- Two of these troughs, face to face, enclose the ring core of a mains filter and insulate it from its windings.
- The core is a wound metal ribbon: 45 mm outside, 30 bore, 20 high. It is brittle and conducts, so no wire may press on it.
- Copper wire 2.5 mm thick, 2.7 over its enamel, is pulled tight round the closed case by hand. Its enamel must not crack at the edges; it bears a stretch of about 25%.
- The wires run down beside the ring to a circuit board, with their centres on circles of 51.1 and 23.9 mm diameter.
- A support stands in the ring's bore, 26.6 mm across at the lower face and 26.2 at the upper.
- Mains of 3 x 400 V; warm copper in cabinet air of 40 °C; flame-retardant.
- 40,000 a year.

Wire wound straight onto the ribbon would chip it and cut its own enamel. A stiff moulded case takes the pull instead; PA6-GF30 V0 suits the heat and the fire demand.

- **Split:** the case is halved at mid-height, so both halves come from one mould without slides. Each trough is 10.3 mm deep, 0.3 more than half the core, and has 0.1 mm of play beside it. The core's sharp edges so clear the 0.3 mm radius in the trough's corners. In a trough of 10 mm they would meet it: the rims would stay about 0.15 mm apart, and the wire's pull would press on the core.
- **Diameters:** the wire circles less or plus 2.7 mm give 48.4 outside and 26.6 in the bore. The side walls come out at 1.5 mm.
- **Edges:** rounded to 4 mm. The wire's outer side then stretches by 1.25 / (4 + 1.25) = 24%.
- **Floor, 2.2 mm:** the large radius eats into the corner. With this floor just over 1 mm of plastic is left there; a floor of 1.5 mm, like the walls, would leave 0.6.
- **Draft:** 0.5° on the walls outside, 0.6° inside.

The part in OpenSCAD (millimetres):

```openscad
// Filter case. One of two troughs that enclose the core and round its edges for the wire; they meet at z = 0.

$fn = 180;
eps = 0.01;

SNUG = 0.1;
RIB_DRAFT = 0.5;
EDGE_BREAK = 0.3;
FILTER_CORE = [45, 30, 20];
FILTER_CASE = [48.4, 26.6];
FILTER_FLOOR = 2.2;
FILTER_BEND = 4;          // the wire stretches 24% round the case's edges
FILTER_HIGH = FILTER_CORE[2] + 2 * (EDGE_BREAK + FILTER_FLOOR);

function grown(span, by) = [min(span) - by, max(span) + by];
function lean(depth, angle) = abs(depth) * tan(angle);

outer = FILTER_CASE[0] / 2;
inner = FILTER_CASE[1] / 2;
core = [FILTER_CORE[0] / 2, FILTER_CORE[1] / 2];
high = FILTER_CORE[2] / 2 + EDGE_BREAK;    // the core's sharp edges clear the rounded corners
room = grown(core, SNUG);
taper = lean(FILTER_HIGH / 2, RIB_DRAFT);

// A drafted section with rounded top corners. foot and top are its [inner, outer] radii
// at z = 0 and z = height; the flanks run on below z = 0.
module section(foot, top, height, radius) {
    below = 2 * foot - top;
    offset(r = radius) offset(delta = -radius)
        polygon([
            [below[0], -height], [below[1], -height],
            [top[1], height], [top[0], height]
        ]);
}

module case_profile() {
    intersection() {
        difference() {
            section([inner, outer], [inner + taper, outer - taper], FILTER_HIGH / 2, FILTER_BEND);
            section(grown(room, taper), room, high, EDGE_BREAK);
        }
        // the rims end at z = 0
        square([outer + eps, FILTER_HIGH / 2 + eps]);
    }
}

rotate_extrude() case_profile();
```
